We want the moving half of a friction hinge, fixed flat inside the side of a screen lid. Datum: the hinge axis, with 0 degrees along the lid away from it. Sizes in mm.

It turns on an 8 mm shaft between two bronze washers, 18 outside diameter, pressed on both faces with 2,450 N, greased. The gap between the washers is 2.28. The lid's side takes two M3 countersunk screws from outside, 25 and 60 from the axis; each has 2.3 of thread left for this part.

The lid opens 105 degrees and must stop there against a fixed edge 12.2 to 14.5 from the axis. Seen from the lid, that edge then lies at 165 degrees, measured round over the lid's back. The stop takes 17.5 N m. While swinging, keep within 16.8 of the axis on the side away from the lid. Years of daily opening; 6,000 pieces a year.

Wear and the stop ask for a hard surface on a tough core, so this is 16MnCr5: laser cut, case-hardened where the washers rub, ground on both faces to 2.28 mm and nickel plated.

A 20 mm disc gives the 18 mm washers a full face. From it an arm 16 mm wide runs to 68 mm, with two M3 threads. They are 35 mm apart, so the stop's moment loads them with 17.5 / 0.035 = 500 N each.

The stop is a lug 7 mm wide that reaches 15 mm from the axis. Its contact face lies on a radius at 165 degrees, so it meets the fixed edge squarely. There it takes 17.5 / 0.0134 = 1,300 N. Bending where it leaves the disc is 1,300 x 3.4 / (2.28 x 7² / 6) = 240 MPa. Its far corner swings at 16.6 mm, inside the limit.

The model, in FreeCAD:

```python
"""Lid leaf."""

import FreeCAD as App
import Part
from FreeCAD import Vector

PLATE = 2.28
opening = 105
shaft_d = 8
lug = (7, 15)
leaf_ys = (25, 60)
stock = 0

thickness = PLATE + 2 * stock
x0 = -stock
X = Vector(1, 0, 0)

disc = Part.makeCylinder(10, thickness, Vector(x0, 0, 0), X)

# the arm, square where it runs into the disc and round at its tip
arm_r = 16 / 2
tip_y = 60
a = Vector(x0, 0, -arm_r)
b = Vector(x0, tip_y, -arm_r)
c = Vector(x0, tip_y, arm_r)
d = Vector(x0, 0, arm_r)
outline = Part.Wire([
    Part.LineSegment(a, b).toShape(),
    Part.Arc(b, Vector(x0, tip_y + arm_r, 0), c).toShape(),
    Part.LineSegment(c, d).toShape(),
    Part.LineSegment(d, a).toShape(),
])
arm = Part.Face(outline).extrude(X * thickness)

# the lug that meets the stop
stop_lug = Part.makeBox(thickness, lug[0], lug[1], Vector(x0, 0, -lug[1]))
stop_lug.rotate(Vector(0, 0, 0), X, opening - 180)

leaf = disc.multiFuse([arm, stop_lug]).removeSplitter()

leaf = leaf.cut(Part.makeCylinder(shaft_d / 2 + 0.1, thickness, Vector(x0, 0, 0), X))
for y in leaf_ys:
    leaf = leaf.cut(Part.makeCylinder(3 / 2, thickness, Vector(x0, y, 0), X))

result = leaf
Part.show(result)
```
